- Keeps the rear end turns of a six-tooth stator off its steel, and carries the circuit board that senses the rotor.
- Datum: the stator's end face, z = 0, with z toward the board.
- Stator: teeth 6.5 mm wide, 12.5 to 20.5 mm from the axis, at 15° and every 60°. Slot walls have a 0.3 mm coat. Three 2 mm holes on a 45 mm circle at 75°, 195° and 315°.
- Winding: 0.56 mm wire, one coil a tooth, piled up to 4.3 mm high. It may reach 130 °C.
- Board: 1.6 mm thick, near face at z = 6.7, with 2 mm holes in line with the stator's. It must stay put for 5,000 hours.
- Three M3 screws pass on a 47 mm circle at 15°, 135° and 255°.
- A 22 mm rotor turns in the middle; the tube round it all has a 52 mm bore.
- 1,500 a year.

Guards, pegs and board posts in one insulating piece call for moulding. Glass-filled nylon stays stiff beside a hot winding. Every feature points along the axis, so a two-part mould without slides makes it. Guards and posts have 1° of draft.

The 1 mm plate follows the stator's outline but stands 0.3 mm past each tooth flank, level with the slot coat. Its edges there have a 0.7 mm radius, so the wire does not bend over a sharp corner.

Two guards on each tooth stand 4.9 mm above the plate, 0.6 mm higher than the turns, and stop them sliding off toward the rotor or the tube.

Three 1.8 mm pegs locate the plate in the stator. Opposite them, posts hold the board at 6.7 mm, 0.8 mm clear of the guards. Each post ends in a 1.8 mm stud, moulded straight and then staked to a 3 mm head, which cannot pass back through the board's 2 mm hole.

CAD program (build123d, mm):

```python
"""Rear insulator. The front one with three posts, whose studs are staked over the board."""

from build123d import *

BODY_D = 56
SCREW_HOLE = 3.4
TIE_CIRCLE = 47
DRAFT = 1
ROTOR_D = 22
AIR_GAP = 0.5
SLOTS = 6
TOOTH_W = 6.5
SLOT_MOUTH = 2.4
SHOE, YOKE, SLOT_R = 12.5, 20.5, 22.5  # from the axis to a tooth's two ends, and to a slot's round bottom
TOOTH_ANGLES = [15 + 360 / SLOTS * i for i in range(SLOTS)]
TIE_ANGLES, POST_ANGLES = TOOTH_ANGLES[::2], TOOTH_ANGLES[1::2]
LINING = 0.3  # room for the epoxy coat in the slots
INSULATOR_D, INSULATOR_T, GUARD_W, CROWN = 51, 1, 10, 0.7  # the wire bends over edges of radius CROWN
COIL_BUILD = 4.9
POST_CIRCLE = 45
POST_D = 3.4
POST_H = 6.7
PEG_D = 1.8
PEG_L = 2
STAKE_D = 3
STAKE_H = 0.9
BOARD_T = 1.6
UP = (Align.CENTER, Align.CENTER, Align.MIN)


def around(circle, angles, z=0):
    """Places on a circle, each with its x pointing outward."""
    return [Rot(0, 0, a) * Pos(circle / 2, 0, z) for a in angles]


def lamination(d, bore, lining):
    """Yoke, teeth and shoes, with lining added round the slots, and notches for the tie screws."""
    first_slot = TOOTH_ANGLES[0] + 180 / SLOTS
    with BuildSketch() as room:
        RegularPolygon(YOKE - lining, SLOTS, major_radius=False, rotation=first_slot)
        Circle(SLOT_R - lining, mode=Mode.INTERSECT)
    with BuildSketch() as sheet:
        Circle(d / 2)
        add(room.sketch, mode=Mode.SUBTRACT)
        RegularPolygon(SHOE + lining, SLOTS, major_radius=False, rotation=first_slot)
        with Locations(around(SHOE + YOKE, TOOTH_ANGLES)):
            Rectangle(YOKE - SHOE + 1, TOOTH_W + 2 * lining)
        Circle(bore / 2, mode=Mode.SUBTRACT)
        with PolarLocations(SHOE, SLOTS, first_slot):
            Rectangle(YOKE - SHOE, SLOT_MOUTH, mode=Mode.SUBTRACT)
        add(tie_notches(SCREW_HOLE), mode=Mode.SUBTRACT)
    return sheet.sketch


def tie_notches(width):
    with BuildSketch() as notches:
        with Locations(around(BODY_D, TIE_ANGLES)):
            SlotCenterToCenter(BODY_D - TIE_CIRCLE, width)
    return notches.sketch


def make_front_insulator():
    """Lies on the stack at z = 0, located by three pegs; two guards on each tooth keep the end turns in."""
    outline = lamination(INSULATOR_D, ROTOR_D + 3 * AIR_GAP, LINING)
    with BuildPart() as insulator:
        extrude(outline, INSULATOR_T, dir=(0, 0, 1))
        flanks = insulator.edges().group_by(Axis.Z)[-1].filter_by(lambda e: abs(e.length - (YOKE - SHOE - 2 * LINING)) < 0.001)
        fillet(flanks, CROWN)
        with BuildSketch(Plane.XY.offset(INSULATOR_T)):
            for circle in (2 * (SHOE + LINING) - INSULATOR_T, 2 * (YOKE - LINING) + INSULATOR_T):
                with Locations(around(circle, TOOTH_ANGLES)):
                    Rectangle(INSULATOR_T, GUARD_W)
        extrude(amount=COIL_BUILD, taper=DRAFT)
        with Locations(around(POST_CIRCLE, POST_ANGLES, -PEG_L)):
            Cylinder(PEG_D / 2, PEG_L, align=UP)
    return insulator.part


staked = True

plain = make_front_insulator()
with BuildPart() as insulator:
    add(plain)
    with BuildSketch(Plane.XY.offset(POST_H)):
        with Locations(around(POST_CIRCLE, POST_ANGLES)):
            Circle(POST_D / 2)
    extrude(amount=INSULATOR_T - POST_H, taper=-DRAFT)
    with Locations(around(POST_CIRCLE, POST_ANGLES, POST_H)):
        Cylinder(PEG_D / 2, BOARD_T, align=UP)
    head = STAKE_D if staked else PEG_D
    with Locations(around(POST_CIRCLE, POST_ANGLES, POST_H + BOARD_T)):
        Cylinder(head / 2, STAKE_H * (STAKE_D / head) ** 2, align=UP)

result = insulator.part
```
